A toothed belt drives the hollow input shaft of a robot's base reducer, and this pulley carries the belt on that shaft. The shaft end is 54 mm across, with a 36 mm bore and six M4 threads on 45 mm; a 34 mm cable tube passes through it. The belt is HTD 5M, 15 mm wide, its middle 9.5 mm beyond the shaft's end face, and runs to an equal 40-tooth motor pulley 70 mm away, which has a flange only on the side away from the reducer. A plate lies 26.5 mm beyond the end face, and the reducer's back 7 mm behind it. Peak torque is 4.8 N m at up to about 3,000 rpm. The motor pulley must slide into the slack belt from its end. Yearly need: 300.

With 40 teeth of 5 mm pitch the outside comes to 62.5 mm, and the belt pulls 4.8 / 0.0318 = 150 N at peak. That is light work for 6061, turned from bar and then drilled and grooved on the mill.

A recess 1.5 mm deep fits over the 54 mm shaft end and centres the pulley, so the screws only clamp. The 36 mm bore continues the shaft's and leaves 1 mm round the cable tube.

The teeth are 17 mm long, 1 mm more than the belt on each side. There is one flange, 68 mm across, on the reducer's side. Together with the motor pulley's flange on the other side it keeps the belt in place, yet leaves an open end for assembly. The pulley ends 19.5 mm from the shaft's face, so 4 mm screw heads still clear the plate by 3 mm.

CAD program (CadQuery, mm):

```python
"""J1 input pulley."""

import math
import cadquery as cq

CLEAR = 4.5  # M4

pitch = 5
width = 15
teeth = 40  # on both pulleys
rim = 68  # pulley flanges across
bore = 36  # of the reducer's input shaft
end_d = 54
pcd = 45
count = 6
pulley_l = 19.5

line, depth, radius = 0.57, 2.2, 1.65  # pitch line to land, groove depth, groove radius

# Where the teeth of a reducer's pulley begin and end, from the end of the input shaft.
start, end = 1, width + 3
land = teeth * pitch / (2 * math.pi) - line
collar = -1.5
chamfer = 0.3

pulley = (
    cq.Workplane("XZ")
    .polyline([
        (bore / 2, 0),
        (end_d / 2, 0),
        (end_d / 2, collar + chamfer),
        (end_d / 2 + chamfer, collar),
        (rim / 2, collar),
        (rim / 2, start),
        (land, start),
        (land, end),
        (end_d / 2, end),
        (end_d / 2, pulley_l),
        (bore / 2, pulley_l),
    ])
    .close()
    .revolve(360, (0, 0), (0, 1))
)

# screw holes
holes = (
    cq.Workplane("XY")
    .polarArray(pcd / 2, 0, 360, count)
    .circle(CLEAR / 2)
    .extrude(pulley_l)
)

# The round-bottomed grooves of an HTD pulley.
grooves = (
    cq.Workplane("XY", origin=(0, 0, start))
    .polarArray(land - depth + radius + 0.5, 0, 360, teeth)
    .slot2D(1 + 2 * radius, 2 * radius)
    .extrude(end - start)
)

result = pulley.cut(holes).cut(grooves)
```
